Rain and dust must stay out of the spring rooms of a pneumatic drive, and the air that these rooms breathe must not escape at the joint. The seal for this joint lies between an end cap and the flat end of the aluminium housing, which meet metal to metal.

The cap has a groove 2.5 mm wide and 1.55 mm deep. Taking the bore's centre as origin, the groove's centreline follows a circle of 39.7 mm radius. At the lower left and right it bulges out round two points at (±30, −30), with a radius of 3.8 mm, to take in an air channel. Straight lines tangent to both curves join them.

The cap is drawn down against springs, and the seal has to stay in its groove meanwhile. It meets grease and oily air at 0 to 50 °C. Each drive has two: 12,000 a year.

The seal is a round cord of 2 mm, moulded as a closed loop in the shape of the groove. A plain O-ring would have to bend into the two bulges. At a radius of 3.8 mm its outer side would stretch by 1 / 3.8 = 26%, and it would tend to spring out while the cap is being fitted. The moulded loop lies in place unstrained. The groove is 0.5 mm wider than the cord and doesn't grip it, so the loop is set in a film of grease, which keeps it from dropping out when the cap is turned to face the housing.

In the 1.55 mm groove the cord stands 0.45 mm proud, so closing the joint squeezes it by 22%. It fills 3.14 / (2.5 × 1.55) = 81% of the groove, which leaves room for the rubber to spread, and the metal faces can meet.

Nitrile rubber withstands grease and oily air, and 50 °C is well within its range. The loop is compression moulded, with the mould parted through the middle of the cord. Any flash is then on the cord's sides, away from the groove's floor and the housing, where it seals.

The part in FreeCAD (millimetres):

```python
"""Cap seal."""

import math
import FreeCAD as App
import Part
from FreeCAD import Vector

CHANNEL = 30
SEAL_R = 39.7
LOBE_R = 3.8
SEAL_CORD = 2


def polar(radius, angle):
    """The point at a radius and an angle in degrees in the XY plane."""
    a = math.radians(angle)
    return Vector(radius * math.cos(a), radius * math.sin(a), 0)


def seal_path():
    """The cap seal runs round the bore and the air channel, on either hand."""
    lobe, reach = Vector(CHANNEL, -CHANNEL, 0), CHANNEL * math.sqrt(2)
    lean = math.degrees(math.acos((SEAL_R - LOBE_R) / reach))
    upper, lower = lean - 45, -lean - 45

    # Three points make an arc, two make a line
    right = [
        (Vector(0, SEAL_R, 0), polar(SEAL_R, (90 + upper) / 2), polar(SEAL_R, upper)),
        (polar(SEAL_R, upper), lobe + polar(LOBE_R, upper)),
        (lobe + polar(LOBE_R, upper), lobe + polar(LOBE_R, -45), lobe + polar(LOBE_R, lower)),
        (lobe + polar(LOBE_R, lower), polar(SEAL_R, lower)),
        (polar(SEAL_R, lower), polar(SEAL_R, (lower - 90) / 2), Vector(0, -SEAL_R, 0)),
    ]
    left = [tuple(Vector(-p.x, p.y, 0) for p in reversed(points)) for points in reversed(right)]

    edges = []
    for points in right + left:
        if len(points) == 3:
            edges.append(Part.Arc(*points).toShape())
        else:
            edges.append(Part.LineSegment(*points).toShape())
    return Part.Wire(edges)


cord = Part.Wire([Part.makeCircle(SEAL_CORD / 2, Vector(0, SEAL_R, 0), Vector(1, 0, 0))])
seal = seal_path().makePipeShell([cord], True, False)

result = seal
Part.show(result)
```
